Design the open-topped basin in which ultrasonic discs turn disinfectant into mist. It hangs under a flat shelf, sealed by a foam gasket.

Datum: gasket face, on the atomizer's centre; x aft, z up. The atomizer is 85 × 130 mm, with M4 holes at (±29, ±58). Its discs are 25 mm above its foot and need 30 mm of liquid, with the surface at z = −37. A float valve, 44 mm across, hangs at (−88, 0) to z = −59. Shelf threads, M4: x −105, −15 and 75 at y ±98; (−130, ±40); (100, ±72).

Connections:
- air spout 124 × 12 through the aft wall, z = −12
- drain, 12 mm, at (62, −55)
- cable grommet, 12 mm hole, +y wall, x = 20, z = −15
- feed grommet, 14 mm hole, −y wall, x = −75, z = −15

Contents 1.6 litres of chlorine or peroxide solution. 200 a year.

Rigid PVC withstands both liquids and forms well. A one-piece basin has no seams to leak, and vacuum forming needs only a simple tool at 200 a year.

The discs fix the depth: liquid at −37, 30 over the discs and 25 below them puts the floor at −92. The basin is 95 mm deep outside. In plan it is 210 × 176 mm, its middle 15 mm ahead of the atomizer, so that the float valve keeps about 4 mm from the front wall.

The tool is raised. The sheet touches it first at the floor, which stays thickest where atomizer and drain are bolted through. The sheet starts at 6 mm for a nominal 2.7 mm wall; the thinnest corner is to be measured. Walls have 3 degrees of draft, 22 mm corners and a 9 mm floor radius, so the part releases.

A 17 mm rim takes ten screws outside the wall. The openings are routed and drilled after forming, the air slot with 0.2 mm around the spout for sealant.

CAD program (build123d, mm):

```python
"""Mist chamber."""

from build123d import *

UP = (0, 0, 1)
DOWN = (0, 0, -1)
LEFT = (0, -1, 0)
RIGHT = (0, 1, 0)
SIDES = (-1, 1)
ON, CUT = (Align.CENTER, Align.CENTER, Align.MIN), Mode.SUBTRACT
CLEAR = {3: 3.4, 4: 4.5, 5: 5.5, 6: 6.6}


def grid(xs, ys):
    return [(x, y) for x in xs for y in ys]


def about(centre, half):
    return (centre - half, centre + half)


PORT_HOLE = 12
DIVIDER_Z = 525
TANK_PORT = 14
BASIN_X, BASIN_L, BASIN_W, BASIN_H, BASIN_R, BASIN_EDGE, BASIN_DRAFT, BASIN_WALL, BASIN_RIM = -15, 210, 176, 95, 22, 9, 3, 2.7, 17
GASKET_GAP = 2.1
BASIN_TOP = DIVIDER_Z - GASKET_GAP
BASIN_SCREWS = grid((BASIN_X - 90, BASIN_X, BASIN_X + 90), about(0, BASIN_W / 2 + 10)) + [(x, s * y) for x, y in zip(about(BASIN_X, BASIN_L / 2 + 10), (40, 72)) for s in SIDES]
ATOMIZER_HOLES = grid(about(0, 29), about(0, 58))
DRAIN_AT = (62, -55)
BASIN_PORT = (20, 508)
SPOUT_Z = 511
SPOUT_W = 124
SPOUT_H = 12
SPOUT_R = 4
FEED_AT, FEED_Z, FEED_REACH = (-40, -132), 508, 35  # the feed grommet's hole lies FEED_REACH ahead of FEED_AT
FEED_X = FEED_AT[0] - FEED_REACH


def seat(point, way=UP, x=None):
    """The place at point whose z runs along way."""
    return Location(Plane(point, x_dir=x, z_dir=way))


def level(points, z):
    return [(x, y, z) for x, y in points]


def block(x, y, z, mode=Mode.ADD):
    with Locations(tuple(sum(span) / 2 for span in (x, y, z))):
        Box(*(abs(span[1] - span[0]) for span in (x, y, z)), mode=mode)


def rods(d, points, way, length, mode=Mode.ADD):
    with Locations(*[seat(p, way) for p in points]):
        Cylinder(d / 2, length, align=ON, mode=mode)


def holes(d, points, way, depth):
    rods(d, points, way, depth, CUT)


def panel(w, h, r, points=((0, 0),), plane=Plane.XY):
    """Rounded rectangles; slots where r is half the width."""
    with BuildSketch(plane) as sketch:
        with Locations(*points):
            if r >= min(w, h) / 2:
                SlotOverall(max(w, h), min(w, h), rotation=90 * (h > w))
            else:
                RectangleRounded(w, h, r)
    return sketch.sketch


def basin_skin(wall=0):
    """The chamber as a solid, hanging from z = 0, with the rounded root of its rim."""
    rim = wall - BASIN_WALL
    with BuildPart() as skin:
        extrude(panel(BASIN_L - 2 * wall, BASIN_W - 2 * wall, BASIN_R - wall, [(BASIN_X, 0)], Plane.XY.offset(rim)), BASIN_H - BASIN_WALL, dir=DOWN, taper=BASIN_DRAFT)
        fillet(skin.edges().group_by(Axis.Z)[0], BASIN_EDGE - wall)
        block(about(BASIN_X, BASIN_L / 2 + BASIN_RIM), about(0, BASIN_W / 2 + BASIN_RIM), (rim, rim + BASIN_WALL))
        fillet(skin.faces().filter_by(Plane.XY).sort_by(Axis.Z)[1].inner_wires()[0].edges(), BASIN_WALL + wall)
    return skin.part


def air_inlet():
    """The spout is set in it with silicone."""
    return panel(SPOUT_W + 0.4, SPOUT_H + 0.4, SPOUT_R + 0.2, [(0, SPOUT_Z - BASIN_TOP)], Plane.YZ)


with BuildPart() as chamber:
    add(basin_skin())
    add(basin_skin(BASIN_WALL), mode=CUT)
    holes(CLEAR[4], level(BASIN_SCREWS, 0), DOWN, BASIN_WALL)
    holes(CLEAR[4], level(ATOMIZER_HOLES, -BASIN_H), UP, BASIN_WALL)
    holes(PORT_HOLE + 0.2, [(*DRAIN_AT, -BASIN_H)], UP, BASIN_WALL)
    holes(PORT_HOLE, [(BASIN_PORT[0], 0, BASIN_PORT[1] - BASIN_TOP)], RIGHT, BASIN_W)
    holes(TANK_PORT, [(FEED_X, 0, FEED_Z - BASIN_TOP)], LEFT, BASIN_W)
    extrude(air_inlet(), BASIN_L, mode=CUT)

result = chamber.part
```
